A gripper's jaw carries the user's finger and swings 18° in a slot. Datum: pivot axis, finger face level.

- Pivot pin Ø4.95, which must turn with the jaw; it has a neck Ø4.4, 3.2 wide, at mid-width
- Link: 6 wide, ends Ø5.2, on a 3 m6 × 14 dowel 18.2 mm inboard and 10.4 mm toward the finger; it leans from 3° outboard to 17° inboard of upright
- Finger: face 16.5 mm from the pivot; M4 at 1.5 outboard and 11.5 inboard, with 6 mm sleeves
- Slot 15 wide, roof 6.4 above the pivot; further in, a boss hangs to 0.6 below the pivot, from 14.5 inboard at mid-width and from 8 inboard at the slot's walls
- Cross head, jaw closed: its end 15.5 inboard, its underside 3.4 above the link's pin
- Fixed plate: nearest edge 24.3 from the pivot
- Loads: link 425 N; finger 220 N, 38 N m twisting, 15.6 N m tipping
- Under 20 g, as it closes in 0.07 s
- 3,000 a year, in chips and mist

The 20 g limit points to aluminium, and the flanks must slide under load, so this is 7075-T6, milled from flat bar and hard anodised. It is 14.85 mm wide. The slot's walls then take the twisting and tipping moments over the flanks.

The back steps down 15 mm inboard of the pivot to pass the end of the cross head, and stays 2.8 mm above the link's pin to pass under it. The nose is an arc of 23.9 mm about the pivot, so its 0.4 mm gap to the fixed plate does not change while the arc passes it.

A 6.2 mm fork, open at the top and at the nose, lets the link lean. Its prongs are 4.3 mm thick, and 425 N presses on the dowel's holes with about 18 MPa. An M3 hole from the outer end meets the pivot bore at the pin's neck, for a set screw. The finger holes have 7 mm of M4 thread under 6 mm seats.

The model, in CadQuery:

```python
"""Base jaw."""

from math import cos, hypot, radians, sin, sqrt, tan
import cadquery as cq

EDGE = 0.3
MOUTH = 0.2
SLOT_W = 15
PITCH = {2.5: 0.45, 3: 0.5, 4: 0.7, 5: 0.8}
DRILL_POINT = 140
SLEEVE_DEPTH = 2.5
PIVOT_D = 5
JAW_PLAY = 0.15
JAW_W, JAW_R, JAW_FACE, JAW_CHAMFER = SLOT_W - JAW_PLAY, 5.5, 16.5, 0.5
JAW_NOSE_R = 23.9  # the nose is round about the pivot and stays 0.4 off the centre plate
JAW_SLOPE, JAW_DECK, JAW_STEP, JAW_LUG = 50, -3.8, -15, 2.8  # its back falls to a deck, then to the lug above the link's pin
JAW_STEP_R, JAW_EDGE_R, JAW_CORNER_R = 3.1, 0.6, 1.5
FINGER_HOLES, FINGER_THREAD = (1.5, -11.5), 4
FINGER_SEAT_D, FINGER_SEAT_CHAMFER = 6, 0.4  # H7 seats for 6 mm centring sleeves
FINGER_TAP, FINGER_DRILL = 9.5, 11
LOCK_THREAD = 3
LOCK_CHAMFER = 0.4
DOWEL_HOLE_D = 2.98
JAW_EYE = (-18.2, -10.4)
LINK_END_D = 5.2
LINK_W = 6
FORK_W, FORK_R = LINK_W + 0.2, 1.6
FORK_FLOOR, FORK_END = LINK_END_D / 2 + 0.2, LINK_END_D / 2 + 1.2  # from the pin: to a flat floor, and to an end with round corners


def point_length(d):
    """The length of a drill's point."""
    return d / 2 / tan(radians(DRILL_POINT / 2))


def jaw_blank():
    """The right jaw from the front, about its pivot."""
    slope, lug = radians(JAW_SLOPE), JAW_EYE[1] + JAW_LUG
    toe = (-sqrt(JAW_NOSE_R**2 - JAW_FACE**2), -JAW_FACE)
    tip = (-sqrt(JAW_NOSE_R**2 - lug**2), lug)
    foot = (JAW_DECK / tan(slope) - JAW_R / sin(slope), JAW_DECK)
    crown = radians(90 + JAW_SLOPE)
    mx, mz = toe[0] + tip[0], toe[1] + tip[1]
    nose = (JAW_NOSE_R * mx / hypot(mx, mz), JAW_NOSE_R * mz / hypot(mx, mz))
    blank = (
        cq.Workplane("XZ", origin=(0, JAW_W / 2, 0))
        .moveTo(*toe)
        .lineTo(JAW_R - JAW_CHAMFER, -JAW_FACE)
        .lineTo(JAW_R, JAW_CHAMFER - JAW_FACE)
        .lineTo(JAW_R, 0)
        .threePointArc(
            (JAW_R * cos(crown / 2), JAW_R * sin(crown / 2)),
            (JAW_R * cos(crown), JAW_R * sin(crown)),
        )
        .lineTo(*foot)
        .lineTo(JAW_STEP, JAW_DECK)
        .lineTo(JAW_STEP, lug)
        .lineTo(*tip)
        .threePointArc(nose, toe)
        .close()
        .extrude(JAW_W)
    )
    for (x, z), r in ((foot, JAW_STEP_R), ((JAW_STEP, lug), JAW_STEP_R), ((JAW_STEP, JAW_DECK), JAW_EDGE_R), (tip, JAW_CORNER_R)):
        blank = blank.edges(cq.selectors.NearestToPointSelector((x, 0, z))).fillet(r)
    return blank


eye_x, eye_z = JAW_EYE
jaw = jaw_blank().faces("<Y or >Y").edges().chamfer(JAW_CHAMFER)  # also the lead-in to the slot

# Pivot bore and its set screw
for plane, y in (("XZ", -JAW_W / 2), ("ZX", JAW_W / 2)):
    jaw = jaw.copyWorkplane(cq.Workplane(plane, origin=(0, y, 0))).cskHole(PIVOT_D, PIVOT_D + 2 * EDGE, 90)
jaw = jaw.copyWorkplane(cq.Workplane("YZ", origin=(JAW_R, 0, 0))).cskHole(
    LOCK_THREAD, LOCK_THREAD + 2 * LOCK_CHAMFER, 90, depth=JAW_R
)

# Fork for the link, and the hole of its pin
fork = (
    cq.Workplane("XY")
    .box(JAW_FACE, FORK_W, JAW_FACE)
    .edges("|X")
    .fillet(FORK_R)
    .translate((eye_x + FORK_FLOOR - JAW_FACE / 2, 0, eye_z - FORK_END + JAW_FACE / 2))
)
jaw = jaw.cut(fork)
for plane, y in (("XZ", -JAW_W / 2), ("ZX", JAW_W / 2)):
    jaw = jaw.copyWorkplane(cq.Workplane(plane, origin=(eye_x, y, eye_z))).cskHole(
        DOWEL_HOLE_D, DOWEL_HOLE_D + 2 * MOUTH, 90
    )

# Finger holes
seat_r, thread_r = FINGER_SEAT_D / 2, FINGER_THREAD / 2
drill_d = FINGER_THREAD - PITCH[FINGER_THREAD]
finger_hole = (
    cq.Workplane("XZ")
    .polyline(
        [
            (0, 0),
            (seat_r + FINGER_SEAT_CHAMFER, 0),
            (seat_r, FINGER_SEAT_CHAMFER),
            (seat_r, SLEEVE_DEPTH),
            (thread_r, SLEEVE_DEPTH),
            (thread_r, FINGER_TAP),
            (drill_d / 2, FINGER_TAP),
            (drill_d / 2, FINGER_DRILL),
            (0, FINGER_DRILL + point_length(drill_d)),
        ]
    )
    .close()
    .revolve(360, (0, 0, 0), (0, 1, 0))
)
for x in FINGER_HOLES:
    jaw = jaw.cut(finger_hole.translate((x, 0, -JAW_FACE)))

result = jaw
```
